Under each of a wheelchair's four suspension springs stands an adjustable lower seat, eight a year, which a mechanic winds up to suit the rider: one turn for 50 kg, two for 75 kg, three for 136 kg. It runs on the M16 x 1.5 thread of an upright damper that passes through the spring; the spring is 38 mm outside and 24 mm inside, presses with up to 2.4 kN, and when slack ends 7 mm above the steel shelf below. Two plates 40 mm apart flank the seat on one half, so a tool reaches it only from the open side, a part turn at a time, near the floor where dirt and damp collect. On that side the gear case stands 40 mm from the axis of each front seat and 55 mm from that of each rear one, and the chassis side 24 mm from the axis of all four.

The damper's thread sets the adjustment: three turns of 1.5 mm make 4.5 mm of preload. So the seat is a turned nut with a flange, and 6061 resists the damp. Against the damper's steel thread, though, wet aluminium corrodes and can seize, so the thread must be greased before the seat goes on.

The flange is 38 mm across, like the spring, and clears the plates by 1 mm a side. It is 7 mm thick, so that with the seat down on the shelf the spring is just slack and can be fitted without a press. At 2.4 kN the spring's end bears on it with about 3.5 MPa.

A 23 mm neck rises 11 mm into the spring and centres it with 0.5 mm of play a side. It also lengthens the thread to 18 mm, which keeps the shear in the aluminium to about 3 MPa.

Six radial holes, 4 mm wide and 7 mm deep, sit at mid-height of the flange. A tommy bar finds a new one every 60 degrees, so it can work in the open sector if it is short: at the front seats the gear case leaves 21 mm beyond the rim, and a longer bar can't be drawn out at the end of its swing. Of a 21 mm bar 14 mm stands out, and between the plates and the chassis side it has about 100 degrees to work in, enough for a step of 60. With the chair jacked up and friction of 0.15, the third turn takes about 2.6 Nm, or 80 N at the bar's end.

The model, in build123d:

```python
"""Spring post. The spring's lower seat: a tommy bar winds it up the damper's thread, and so sets the preload for the rider."""

from math import cos, radians, sin, tan
from build123d import *

def polar(r, angle, centre=(0, 0)):
    return (centre[0] + r * cos(radians(angle)), centre[1] + r * sin(radians(angle)))


def ring_of(r, count, start=0):
    return [polar(r, start + 360 * k / count) for k in range(count)]


SPRING_D = 38
SPRING_PILOT = 23
POST_FLANGE, POST_H, TOMMY_HOLES = 7, 18, (6, 4, 7)  # the flange's thickness and the whole height; the tommy holes' count, diameter and depth
DAMPER_D = 16
DOWN = (Align.CENTER, Align.CENTER, Align.MAX)
Z = Vector(0, 0, 1)


def at(point, z_dir=Z, x_dir=None):
    """A place whose z points along z_dir."""
    return Location(Plane(Vector(point), x_dir=x_dir, z_dir=z_dir))


def outline(points):
    """A face through (x, y) or (x, y, corner radius)."""
    corners, turns = [Vector(*p[:2]) for p in points], []
    for k, here in enumerate(corners):
        radius = points[k][2] if len(points[k]) > 2 else 0
        back, on = (corners[k - 1] - here).normalized(), (corners[(k + 1) % len(corners)] - here).normalized()
        half = radians(back.get_angle(on)) / 2
        reach = radius / tan(half)
        turns.append((here + back * reach, here + (back + on).normalized() * (radius / sin(half) - radius), here + on * reach) if radius else (here,))
    edges = [Edge.make_three_point_arc(*t) for t in turns if len(t) == 3]
    edges += [Edge.make_line(turns[k - 1][-1], t[0]) for k, t in enumerate(turns) if (turns[k - 1][-1] - t[0]).length > 1e-6]
    face = Face(Wire(edges))
    return face if face.normal_at().Z > 0 else -face


def half_section(*points):
    """The face that a round piece is revolved from: (diameter, z) or (diameter, z, corner radius)."""
    return Plane.XZ * outline([(p[0] / 2, *p[1:]) for p in points])


def sink(diameter, depth):
    """A flat-bottomed hole down from each current place."""
    Cylinder(diameter / 2, depth, align=DOWN, mode=Mode.SUBTRACT)


SPRING_POST = ((SPRING_D, 0), (SPRING_D, POST_FLANGE), (SPRING_PILOT, POST_FLANGE), (SPRING_PILOT, POST_H - 1), (SPRING_PILOT - 1, POST_H))
TOMMY_PLACES = [at((*p, POST_FLANGE / 2), (*p, 0)) for p in ring_of(SPRING_D / 2, TOMMY_HOLES[0])]

with BuildPart() as post:
    revolve(half_section((DAMPER_D, 0), *SPRING_POST, (DAMPER_D, POST_H)), Axis.Z)
    with Locations(TOMMY_PLACES):
        sink(*TOMMY_HOLES[1:])

result = post.part
```
